Under a floor cleaning robot, a scrubbing head and a squeegee each hang on two parallel links, one 30 mm above the other. Design the link.

Datum: the pivot at the tool, x along the link.
- The second pivot is at x = 95. Both pins are 8 mm and run across.
- At each pivot the link straddles a bracket 80 mm wide over its cheeks and up to 22 mm long, centred on the pin.
- Each side turns on a flanged bush: 10 mm outside, 1 mm flange towards the bracket, 4.5 mm barrel. Leave 0.4 mm of play at each flange.
- A 16 mm actuator rod stands on the upper tool pin, midway between the cheeks.
- The link tilts by 18.4° one way, tool end low, and 9° the other.
- If a tool catches on the floor, one link bears 940 N along its length.
- Always wet, with detergent.
- 800 a year.

Two separate arms would let the tool skew, so one piece joins both sides: a U of 3 mm stainless sheet, laser cut and bent. The bush seats are reamed in line afterwards, since bending alone would not keep them true.

Inside, the U measures 82.8 mm: the 80 mm bracket, two flanges and twice the play. The arms are 19 mm deep with round ends. Across a 10 mm seat each arm keeps 9 × 3 = 27 mm², so 940 N gives 17 MPa if both arms share it, and 35 MPa if one bears it all.

The web lies 13 to 16 mm above the pins. At full tilt the parallel links close to 28.5 mm, and the web still passes under the next link's arms by 3 mm.

The web is only 59 mm long and stops 18 mm short of each pin. With the tool at its lowest, its edge then clears a 22 mm bracket by 1 mm, and the ends stay open for the actuator's rod.

The part in OpenSCAD (millimetres):

```openscad
// Lift link.

$fn = 96;

LINK_L = 95;
LINK_T = 3;
LINK_R = 9.5;
CHEEK_Y = 40;
END_PLAY = 0.4;
BUSH_D = 10;
BUSH_FLANGE = 1;
LINK_Y = CHEEK_Y + END_PLAY + BUSH_FLANGE;

top = LINK_R + 2 * LINK_T + 0.5;

// The space inside the bent sheet, its corners at an inside radius of one thickness.
module inside() {
    low = -LINK_R - 1 - LINK_T;
    offset(r = LINK_T) offset(delta = -LINK_T)
        translate([-LINK_Y, low])
            square([2 * LINK_Y, top - LINK_T - low]);
}

// The sheet around that space; the side profile cuts its lower end open.
module bent() {
    difference() {
        offset(r = LINK_T) inside();
        inside();
    }
}

module side_profile() {
    difference() {
        union() {
            hull()
                for (x = [0, LINK_L])
                    translate([x, 0]) circle(r = LINK_R);
            translate([18, 0]) square([LINK_L - 36, top + 1]);
        }
        for (x = [0, LINK_L])
            translate([x, 0]) circle(d = BUSH_D);
    }
}

intersection() {
    translate([-20, 0, 0])
        rotate([90, 0, 90])
            linear_extrude(height = LINK_L + 40) bent();
    rotate([90, 0, 0])
        linear_extrude(height = 100, center = true) side_profile();
}
```
